A slit steel sleeve must grip a smooth Ø14 motor shaft hard enough for 4.5 Nm. Design the collar that squeezes it.

The sleeve is Ø17.47 and 11 long; call its middle plane zero. A Ø27.5 shoulder ends it at -5.5, and its free end is at +5.5. In the zero plane a round notch, Ø5.4, crosses the sleeve with its axis 10.7 from the centre. Whatever draws the collar shut should lie in that notch, so that the loose collar stays on.

The only way in for parts and tools is a Ø10 hole in the surrounding body, in line with the notch. The collar itself is slid on first from the free end. The space round it is Ø37 up to -3 and Ø42 beyond.

It spins at up to 6,000 rpm, so it must run true. Dealers open and close it with a hex key. 3,000 a year.

The collar is C45, turned from bar, then cross drilled, tapped, slit and blackened. At Ø34 it clears the narrow part of the room by 1.5 mm all round, and its 11 mm width covers the whole sleeve.

One M5 x 16 socket screw closes a 1.5 mm slit. Its head passes the Ø10 access hole and rests in a Ø9 counterbore, 7 mm from the centre plane, with about 8 mm of thread engaged beyond the slit. The screw's hole breaks 0.7 mm into the bore on purpose, so that the screw lies in the sleeve's notch.

At 8.7 Nm the screw pulls about 8,700 N. It is of class 12.9, as one of class 8.8 would stretch for good at that torque. With a friction of 0.1 on Ø14 that holds 12 Nm, against the 4.5 asked for.

Slit and counterbore take weight from one side. A flat 2 mm deep, almost opposite the slit, takes off the same for balance.

The model, in FreeCAD:

```python
"""Clamp collar. Slit on +X; its screw goes in from -Y. Origin in its middle"""

import FreeCAD as App
import Part
from FreeCAD import Vector

COLLAR_D, COLLAR_BORE_D, COLLAR_W, COLLAR_SLIT_W, COLLAR_CHAMFER = 34, 17.5, 11, 1.5, 0.5
CLAMP_D = 5
CLAMP_OFFSET, CLAMP_SEAT, CLAMP_HOLE_D, CLAMP_BORE_D = 10.7, 7, 5.3, 9
BALANCE_FLAT, BALANCE_ANGLE = 2, 164  # takes off what slit and screw seat lack on the other side

base = Vector(0, 0, -COLLAR_W / 2)
collar = Part.makeCylinder(COLLAR_D / 2, COLLAR_W, base)
collar = collar.cut(Part.makeCylinder(COLLAR_BORE_D / 2, COLLAR_W, base))
collar = collar.makeChamfer(COLLAR_CHAMFER, [e for e in collar.Edges if isinstance(e.Curve, Part.Circle)])

slit = Part.makeBox(COLLAR_D, COLLAR_SLIT_W, COLLAR_W, Vector(0, -COLLAR_SLIT_W / 2, -COLLAR_W / 2))
collar = collar.cut(slit)

clamp = Vector(CLAMP_OFFSET, -COLLAR_D / 2, 0)
for diameter, depth in (
    (CLAMP_BORE_D, COLLAR_D / 2 - CLAMP_SEAT),
    (CLAMP_HOLE_D, COLLAR_D / 2),
    (CLAMP_D, COLLAR_D),
):
    collar = collar.cut(Part.makeCylinder(diameter / 2, depth, clamp, Vector(0, 1, 0)))

balance = Part.makeBox(
    2 * BALANCE_FLAT, COLLAR_D, COLLAR_D, Vector(COLLAR_D / 2 - BALANCE_FLAT, -COLLAR_D / 2, -COLLAR_D / 2)
)
balance.rotate(Vector(0, 0, 0), Vector(0, 0, 1), BALANCE_ANGLE)
collar = collar.cut(balance)

result = collar
Part.show(result)
```
